A drag chain, 70 mm wide and 45 mm high, lies and rolls along the side of a gantry. Please draw the middle length of the tray that carries it.

Measure from the tray's centre. Brackets stand at ±705 mm, each with M5 threads 13 mm to either side of its centre line and 47 mm to either side of the tray's. This length uses the inner ones; the neighbouring lengths begin beyond the bracket centres. The chain's fixed end is held by two M5 screws, 30 mm apart across the tray, 30 mm to the right of the centre. Chain, cables and tray weigh about 10 kg per metre, and a fitter may lean on the middle with 500 N. The chain must not wander off sideways or catch on screw heads.

It's a powdery, dry hall. One per machine, 30 a year.

A channel holds the chain in and gets its stiffness from its sides. I laser-cut, countersink and fold it from 3 mm S235.

The screw heads set the width. At 47 mm out, a 10.5 mm countersink starts at 42 mm, which leaves 7 mm beside the chain's 35. On the outside it ends at 52 mm, well short of the bend. That gives 140 mm overall, with 67 mm from the middle to each wall.

The walls alone don't keep the chain off the screws: it can shift 32 mm before a wall stops it, and would meet a raised head after 7 mm. So the four bracket holes are countersunk to 10.5 mm for M5 countersunk screws (ISO 7046), whose 2.7 mm heads lie flush in the 3 mm floor. Such heads centre themselves in their holes, so the brackets' own screws are tightened last. The next lengths' screws need the same.

The sides are 45 mm high. With them the section has about 117,000 mm⁴, so 500 N at the middle of 1,410 mm bends it 1.2 mm at about 53 MPa. A flat strip would fold.

The length is 1,408 mm, 1 mm short of each bracket's centre line, so the next length fits without forcing. The floor has four countersunk 5.5 mm holes for the brackets and two plain ones for the chain's end.

CAD program (build123d, mm):

```python
"""Middle tray."""

from build123d import *

UP = (0, 0, 1)
BACK = (0, 1, 0)
FRONT = (0, -1, 0)
BOTH = (-1, 1)
CLEAR = {4: 4.5, 5: 5.5, 6: 6.6, 8: 9, 10: 11, 12: 13.5, 16: 18}
TRAY_W = 140
TRAY_H = 45
TRAY_T = 3
BRACKET_PITCH = 1410
BRACKET_SCREW = 13
TRAY_SCREW_Y = 47
TRAY_SINK = 10.5  # the chain can wander over the screws, so their heads lie flush
MID_TRAY_L = BRACKET_PITCH - 2
MID_TRAY_XS = [side * (BRACKET_PITCH / 2 - BRACKET_SCREW) for side in BOTH]
TRAVEL_CHAIN = (52, 45, 70, 4, 30)
TRAVEL_ANCHOR_X = 30


def slab(xs, ys, zs, r=0, mode=Mode.ADD):
    """Extrudes a rectangle, with corners of radius r."""
    with BuildSketch(Plane.XY.offset(zs[0])) as outline:
        with Locations((sum(xs) / 2, sum(ys) / 2)):
            Rectangle(abs(xs[1] - xs[0]), abs(ys[1] - ys[0]))
        if r:
            fillet(outline.vertices(), r)
    extrude(outline.sketch, zs[1] - zs[0], mode=mode)


def span(width, middle=0):
    return middle - width / 2, middle + width / 2


def bosses(d, points, way, length, mode=Mode.ADD):
    with BuildSketch(*[Plane(point, z_dir=way) for point in points]) as circles:
        Circle(d / 2)
    extrude(circles.sketch, length, dir=way, mode=mode)


def holes(d, points, way, depth):
    bosses(d, points, way, depth, Mode.SUBTRACT)


def pierce(d, points, thickness):
    """Holes through a plate that lies on z = 0."""
    holes(d, [(x, y, 0) for x, y in points], UP, thickness)


def folded(out, reach, height, t, width, middle=(0, 0, 0), rise=UP, radius=None):
    """A flange folded from a sheet, at an inside radius of t unless given; its outer face stands at reach from the middle."""
    r = radius or t
    plane = Plane(Vector(middle) + Vector(out) * (reach - r - t), x_dir=out, z_dir=Vector(out).cross(Vector(rise)))
    with BuildSketch(plane) as section:
        with Locations((0, r + t)):
            Circle(r + t)
            Circle(r, mode=Mode.SUBTRACT)
        Rectangle(r + t, r + t, align=Align.MIN, mode=Mode.INTERSECT)
        with Locations((r, r + t)):
            Rectangle(t, height - r - t, align=Align.MIN)
    extrude(section.sketch, width / 2, both=True)


def channel(length, width, height, t):
    slab(span(length), span(width - 4 * t), (0, t))
    for way in (FRONT, BACK):
        folded(way, width / 2, height, t, length)


def tray(length, screw_xs):
    with BuildPart() as trough:
        channel(length, TRAY_W, TRAY_H, TRAY_T)
        with Locations(*[(x, side * TRAY_SCREW_Y, TRAY_T) for x in screw_xs for side in BOTH]):
            CounterSinkHole(CLEAR[5] / 2, TRAY_SINK / 2, TRAY_T, counter_sink_angle=90)  # ISO 7046 M5
    return trough.part


with BuildPart() as trough:
    add(tray(MID_TRAY_L, MID_TRAY_XS))
    pierce(CLEAR[5], [(TRAVEL_ANCHOR_X, y) for y in span(TRAVEL_CHAIN[4])], TRAY_T)

result = trough.part
```
